Inside a robot's outer arm an upright bracket carries the cable conduit and sways if someone tugs it. This stay braces it against the connector panel and also holds the cable bundle. x runs from the elbow axis, y sideways, z from the table.

The bracket's front face is at x 72, with M4 clinch nuts behind it at y 18, z 344 and 360. The panel's inner face is at x −42.5; one M4 screw comes through it at y 18, z 431, and needs a thread. The bracket's own lip covers the panel from z 444 up. The bundle, Ø24, runs along x at y 30, z 377, and needs two 4.8 mm cable ties, at x 16 and 30. A motor below reaches z 337 at x ±30. Behind the axis, the cover's inside runs at radius 63.

Expect a 100 N tug. No edge may cut a lead. 400 a year.

The stay links two faces 114.5 mm apart and passes beside the bundle, so a sheet with two bent flanges does it: 5052, 3 mm thick, laser-cut and tumbled to round the edges near the leads.

The web stands at y 42 to 45. The Ø24 bundle lies right against it, and about 4 mm remain between its rear corner and the cover. Both flanges turn inward to y 11, past the screws at y 18.

The web slopes from the panel's high screw down to the bracket's low pair. It stays at z 358 or above over the motor, 21 mm clear, and is 55 deep at the first tie, so a 100 N tug hardly bends it. The rear flange ends at z 442, just under the bracket's lip.

Each tie passes through two slots with a 16 mm land between them, which keeps the bundle from rolling. The panel's screw gets a clinch nut, since no hand reaches behind.

The part in CadQuery (millimetres):

```python
"""Harness stay."""

import cadquery as cq

CLEAR = {3: 3.4, 4: 4.5, 5: 5.5, 6: 6.6, 8: 9}
CLINCH = {3: (4.2, 6.3, 1.5), 4: (5.4, 7.9, 2)}  # self-clinching nuts: hole, body, height
TIE_LAND = 16
TIE_SLOT = (3.5, 7)
PANEL_T = 1.5
PANEL_X = -44
BRACKET_T = 3
BRACKET_TOP = 468.5
BRACKET_LEG_X = 72
STAY_Y, STAY_END = 42, 11  # the stay braces the bracket against the panel: its web's inner face, its flanges' ends
STAY_LOWER, STAY_UPPER = [(-33, 420), (-5, 358), (45, 358), (62, 337)], [(-30, 442), (40, 398), (62, 367)]  # x, z of its edges
STAY_SCREWS, STAY_PANEL_SCREW = [(18, 344), (18, 360)], (18, 431)  # y, z
HEAD_TIES, HEAD_TIE_Z = (16, 30), 377  # x of the two cable ties; height of the bundle's middle
FRONT = "XZ"  # x, z; its heights are -y
SIDE = "YZ"  # y, z; its heights are x


def holes(d, x0, x1, at):
    """Cylinders between two heights over the side plane."""
    return cq.Workplane(SIDE).workplane(offset=x0).pushPoints(at).circle(d / 2).extrude(x1 - x0)


def rounded_block(x0, x1, y1, radius):
    """A block from the flanges' ends to y1, with its two far upright edges rounded."""
    return (
        cq.Workplane("XY")
        .moveTo(x0, STAY_END)
        .lineTo(x1, STAY_END)
        .lineTo(x1, y1)
        .lineTo(x0, y1)
        .close()
        .extrude(BRACKET_TOP)
        .edges("|Z and >Y")
        .fillet(radius)
    )


def tie_slots(points):
    """A slot above and below the land that a tie goes round."""
    pitch = TIE_LAND + TIE_SLOT[0]
    centres = [(x, z + side * pitch / 2) for x, z in points for side in (-1, 1)]
    return (
        cq.Workplane(FRONT)
        .pushPoints(centres)
        .rect(TIE_SLOT[1], TIE_SLOT[0])
        .extrude(-100)
        .edges("|Y")
        .fillet(1)
    )


def stay_outline(rear, front):
    """The stay seen from the side, between two ends that lie beyond its bends."""
    lower, upper = ([(rear, edge[0][1]), *edge, (front, edge[-1][1])] for edge in (STAY_LOWER, STAY_UPPER))
    return cq.Workplane(FRONT).polyline([*lower, *upper[::-1]]).close().extrude(-100)


rear, front = PANEL_X + PANEL_T, BRACKET_LEG_X + BRACKET_T  # outer faces of the flanges

# the inside radius of the bends is one thickness
stay = (
    rounded_block(rear, front, STAY_Y + BRACKET_T, 2 * BRACKET_T)
    .cut(rounded_block(rear + BRACKET_T, front - BRACKET_T, STAY_Y, BRACKET_T))
    .intersect(stay_outline(rear - BRACKET_T, front + BRACKET_T))
    .cut(tie_slots([(x, HEAD_TIE_Z) for x in HEAD_TIES]))
    .cut(holes(CLEAR[4], front - BRACKET_T, front, STAY_SCREWS))
    .cut(holes(CLINCH[4][0], rear, rear + BRACKET_T, [STAY_PANEL_SCREW]))
)

result = stay
```
